This shaft takes the drive from a coupling to a 127 mm wheel on an indoor delivery robot. Take distances from the inner face of the coupling half, going outward.

- 0 to 10 mm: coupling half, 10 mm bore, with a radial M4 set screw at 5 mm.
- 19 to 29 and 37 to 47 mm: two 6201 bearings, 12 mm bore, inner rings 18.4 mm outside, with a spacer sleeve between them and another out to the hub.
- 55 to 73 mm: aluminium wheel hub, 12 mm bore, with a 4 mm keyway 1.8 mm deep.

The shaft is pushed in from the coupling's side, through a 26 mm opening. The wheel must come off from outside, and nothing may shift endways. Peak torque is 4 N m. A sideways skid puts 90 N on the tyre at the floor, 63.5 mm below the axis. Indoors, 240 a year.

The bearings fix most of the diameter: 12 k6 from 19 mm outward, in C45, turned from both ends and blackened. The skid bends it with 90 x 63.5 = 5.7 N m, or 34 MPa over 170 mm³, so there is no need for harder steel.

A 16 mm collar from 13 to 19 mm stops the inner bearing. It bears on the inner ring only and passes the 26 mm opening. Inside it the shaft drops to 9.98 mm for the coupling, with a flat 9 mm long under the set screw.

A 4 x 4 x 10 key sits 2.5 mm deep, centred at 63 mm. At 4 N m it presses with 667 N on about 6 x 1.5 mm of hub, 74 MPa, which the aluminium bears.

The outer end is tapped M5, 13 mm deep. It stops at 72.5 mm, half a millimetre inside the hub, so that a screw and washer clamp hub, sleeves and bearings against the collar.

CAD program (CadQuery, mm):

```python
"""Axle. From the coupling's end outward; flat and keyway face +y."""

import cadquery as cq

TAP_DEEP = {4: 10, 5: 13, 6: 16, 8: 18}  # blind threads
BOSS_L = 18
MOTOR_X = 140
SHAFT_D = 10
SHAFT_FLAT = 4
COUPLING_X = MOTOR_X + 10
COUPLING_HUB = 10
CARRIER_W = 50
BEARING = (12, 32, 10)
SPACER_L = 8
BLOCK_X = MOTOR_X + CARRIER_W
BEARING_X = BLOCK_X - 1
CIRCLIP_X = BEARING_X + 2 * BEARING[2] + SPACER_L
HUB_X = CIRCLIP_X + SPACER_L
AXLE_X, AXLE_END, COLLAR = COUPLING_X + 2 * COUPLING_HUB, HUB_X + BOSS_L - 0.5, (16, 6)
SEAT_OVER = 0.008
HUB_PLAY = 0.02
KEY = (4, 10)
KEY_X = HUB_X + 8
KEY_SUNK = 2.5


def turned(profile):
    """A solid of revolution about z, from the (radius, z) corners of its half section."""
    return cq.Workplane("XZ").polyline(profile).close().revolve(360, (0, 0, 0), (0, 1, 0))


seat, end, r = BEARING_X - AXLE_X, AXLE_END - AXLE_X, (BEARING[0] + SEAT_OVER) / 2
collar, stub = seat - COLLAR[1], (SHAFT_D - HUB_PLAY) / 2

flat = cq.Workplane("XY", origin=(0, SHAFT_FLAT, 0)).box(
    SHAFT_D, 2, COUPLING_HUB - 1, centered=(True, False, False)
)
keyway = (
    cq.Workplane("XZ", origin=(0, BEARING[0] / 2 - KEY_SUNK, KEY_X - AXLE_X))
    .slot2D(KEY[1], KEY[0], 90)
    .extrude(-KEY[0])
)

axle = (
    turned([(0, 0), (stub - 0.5, 0), (stub, 0.5), (stub, collar), (COLLAR[0] / 2, collar), (COLLAR[0] / 2, seat), (r, seat), (r, end - 0.5), (r - 0.5, end), (0, end)])
    .cut(flat)
    .cut(keyway)
    .faces(">Z")
    .workplane(origin=(0, 0, end))
    .hole(5, TAP_DEEP[5])  # M5
)

result = axle
```
